At a robot arm's shoulder two ball bearings, 30 × 42 × 7 mm, sit on one 30 mm stainless shaft with their outer faces 33.5 mm apart. Their flanges, 1.75 mm thick, bear on the two ends of an aluminium housing 30 mm long, which keeps the outer rings apart. Their inner rings, 34.2 mm across at the face, must be kept apart so that end screws can clamp them with up to 10 kN. The joint may have no play, as any tilt is magnified at the wafer. Each robot has two such shoulders, which makes 600 pieces a year, for clean-room air.

The gap between the rings is 33.5 - 2 × 7 = 19.5 mm, and its exact size decides whether the joint has play. So this is a plain sleeve that can be fitted by hand: turned from stainless 303 tube, cut to 19.8 mm, as each ring may be up to 0.12 mm narrow and the gap so much wider, then faced and lapped to 0.02 mm short of the measured gap. The gap is measured with the inner rings pressed toward each other, as the bearings' own play would otherwise stay in the joint. Tightening the end screws then preloads the bearings.

Stainless matches the shaft, so the screws' clamping does not drift with temperature between those two parts. The preload still drifts a little: over 20 K the aluminium housing changes in length by about 5 µm more than sleeve and rings, a quarter of the 0.02 mm. The bore is 30.1 mm, which slides on without steering the rings. The outside is 33.5 mm, which stays on the inner ring's face and off the seals.

With 0.3 mm chamfers the end face is 1.1 mm wide, about 110 mm². The full 10 kN presses on it with 91 N/mm².

The model, in build123d, shows the sleeve at its nominal fitted length of 19.5 mm, not as cut to 19.8 mm:

```python
"""Shoulder spacer."""

from build123d import *

LEAD_IN = 0.5
SHOULDER_BEARING = (30, 42, 7, 45, 1.75)
HOUSING_H = 30
PROFILES = []


def turned(profile, edge=LEAD_IN, mode=Mode.ADD):
    """Revolves (r, z) corners, listed anticlockwise, with a chamfer on each outside corner; a third number is that corner's own chamfer."""
    points = []
    for before, here, after in zip(profile[-1:] + profile[:-1], profile, profile[1:] + profile[:1]):
        p, back, ahead = Vector(here[:2]), Vector(before[:2]) - Vector(here[:2]), Vector(after[:2]) - Vector(here[:2])
        size = here[2] if len(here) > 2 else min(edge, 0.4 * back.length, 0.4 * ahead.length)
        broken = size and here[0] > 0 and ahead.cross(back).Z > 0 and abs(ahead.dot(back)) < 1e-6
        points += [p + back.normalized() * size, p + ahead.normalized() * size] if broken else [p]
    PROFILES.append([(p.X, p.Y) for p in points])
    with BuildSketch(Plane.XZ) as half:
        Polygon(*PROFILES[-1], align=None)
    revolve(half.sketch, Axis.Z, mode=mode)


def sleeve(bore, d, z0, z1, edge=LEAD_IN):
    turned([(bore / 2, z0), (d / 2, z0), (d / 2, z1), (bore / 2, z1)], edge)


bearing = SHOULDER_BEARING
span = HOUSING_H + 2 * SHOULDER_BEARING[4]

with BuildPart() as spacer:
    sleeve(bearing[0] + 0.1, bearing[0] + 3.5, 0, span - 2 * bearing[2], edge=0.3)

result = spacer.part
```
